Two upright plates, 52 mm deep and 3 mm thick, form the sides of a robot-carried gripper. Their lower ends need a cross-piece that keeps them parallel.

- Distance between the plates' inner faces: 86 mm.
- Each plate has three countersunk M3 × 8 screws, 4.5 mm above its lower end, at 20 mm spacing about the middle.
- The piece must end flush with the plates' lower ends and edges.
- The nearest part above starts 17 mm from the lower end.
- Load: knocks and handling only; the working loads enter higher up.
- It hangs at the far end from the wrist, so every gram counts.
- Moulding shop, dry. Ten a year.

Little load and a long lever to the wrist ask for a light frame, not a solid block. I mill it from aluminium 6061-T6, 52 × 86 × 8 mm. The 86 mm is the working dimension, since the plates clamp against its ends.

The 8 mm height gives the M3 threads metal above and below. They are 6 mm deep, in end walls 10 mm thick.

Between those walls a 44 × 66 mm pocket is cut 5.5 mm deep, with 6 mm corner radii for an ordinary cutter. That leaves a 2.5 mm floor, which keeps the frame square, and 4 mm walls at front and rear. A 30 mm hole through the floor takes out more mass.

All pocketing is done from one side, so the piece needs turning only for the threaded ends.

The model, in CadQuery:

```python
"""Bottom plate."""

import math
import cadquery as cq

PITCH = {2: 0.4, 2.5: 0.45, 3: 0.5, 4: 0.7, 5: 0.8, 6: 1, 16: 1.5}
TAP_DRILL = {2: 1.6, 2.5: 2.05, 3: 2.5, 4: 3.3, 5: 4.2, 6: 5}
RUN_OUT = 2.5  # pitches of drilled hole under a blind thread
POINT = 140  # angle of the drills' points
SPINE_W = 52
SPINE_GAP = 86
END_SCREW_X = (-20, 0, 20)
BOTTOM_T = 8
BOTTOM_SCREW_Z = 4.5
BOTTOM_HOLE = 30
BOTTOM_POCKET = {"w": 44, "l": 66, "depth": 5.5, "r": 6}
BOTTOM_TAP = 6


def tapped(m, depth):
    r = TAP_DRILL[m] / 2
    drilled = depth + RUN_OUT * PITCH[m]
    tip = drilled + r / math.tan(math.radians(POINT / 2))
    return (
        cq.Workplane("XY")
        .polyline([(0, 0), (m / 2, 0), (m / 2, -depth), (r, -depth), (r, -drilled), (0, -tip)])
        .close()
        .revolve(360, (0, 0), (0, 1))
    )


BOTTOM_SCREWS = [(x, BOTTOM_SCREW_Z) for x in END_SCREW_X]

pocket = cq.Sketch().rect(BOTTOM_POCKET["w"], BOTTOM_POCKET["l"]).vertices().fillet(BOTTOM_POCKET["r"])

plate = (
    cq.Workplane("XY")
    .box(SPINE_W, SPINE_GAP, BOTTOM_T, centered=(True, True, False))
    .faces(">Z")
    .workplane()
    .placeSketch(pocket)
    .cutBlind(-BOTTOM_POCKET["depth"])
    .faces("<Z")
    .workplane()
    .hole(BOTTOM_HOLE)
)
for x, z in BOTTOM_SCREWS:
    screw = tapped(3, BOTTOM_TAP).translate((x, SPINE_GAP / 2, z))
    plate = plate.cut(screw).cut(screw.mirror("XZ"))

result = plate
```
